Eight roller carriages guide a beam between two rails. Frame and beam are both large weldments with milled seats, so the gap left for each carriage has to be matched at assembly.

- Sits between the carriage's mounting face, 174 × 140 mm, and a milled seat on the beam.
- Nominal gap 2.5 mm; the true one is measured on each machine.
- Four M14 screws pass through, on a 95 × 116 mm rectangle centred on the carriage, 116 across its width.
- Grease enters the carriage through a 5 mm port in the middle of that face.
- One long side of the carriage must bear on a wall of the seat, which carries up to 25 kN.
- 96 a year.

What matters here is an even thickness that can be changed to suit each machine. A flat steel plate ground on both faces gives that. It is cut thicker than needed and ground to the measured gap, 2.5 mm nominal. Mild steel S235 is enough, because the plate is only squeezed between two flat faces.

The outline is 174 × 138 mm with 4 mm corners. It supports the carriage over its full length but is 1 mm narrower at each long side. The carriage therefore reaches the wall of the seat and the shim doesn't.

The four screw holes are 16 mm, clear of the M14 threads. The middle hole is 9 mm, so the 5 mm grease port stays open even if the shim sits slightly off.

It is laser-cut, ground and oiled. Paint would spoil the thickness.

The model, in FreeCAD:

```python
"""Block shim. Ground to the measured gap between the carriage and its seat on the beam.

z = 0 is the foot of the rail; the shim lies on the carriage's mounting face, at z = 70. x runs along the rail."""

import FreeCAD as App
import Part
from FreeCAD import Vector

CLEAR = {3: 3.4, 4: 4.5, 6: 6.6, 8: 9, 10: 11, 12: 13.5, 14: 16, 16: 17.5, 20: 22, 24: 26}
GUIDE_HEIGHT = 70
BLOCK_STEEL = 174
BLOCK_WIDTH = 140
BLOCK_HOLES = (95, 116)
BLOCK_SHIM = 2.5
CENTRE = [(0, 0)]


def grid(steps):
    return [(i * steps[0] / 2, j * steps[1] / 2) for i in (-1, 1) for j in (-1, 1)]


def oblong(size, start, height, r):
    """A plate centred on the z axis, with its upright edges rounded."""
    plate = Part.makeBox(size[0], size[1], height, Vector(-size[0] / 2, -size[1] / 2, start))
    upright = [e for e in plate.Edges if abs(e.Vertexes[0].Z - e.Vertexes[1].Z) > height / 2]
    return plate.makeFillet(r, upright)


def discs(start, end, d, points):
    return [Part.makeCylinder(d / 2, end - start, Vector(x, y, start)) for x, y in points]


shim = oblong((BLOCK_STEEL, BLOCK_WIDTH - 2), GUIDE_HEIGHT, BLOCK_SHIM, r=4)
holes = discs(GUIDE_HEIGHT - 1, GUIDE_HEIGHT + BLOCK_SHIM + 1, CLEAR[14], grid(BLOCK_HOLES))
holes += discs(GUIDE_HEIGHT - 1, GUIDE_HEIGHT + BLOCK_SHIM + 1, CLEAR[8], CENTRE)
shim = shim.cut(holes)

result = shim
Part.show(result)
```
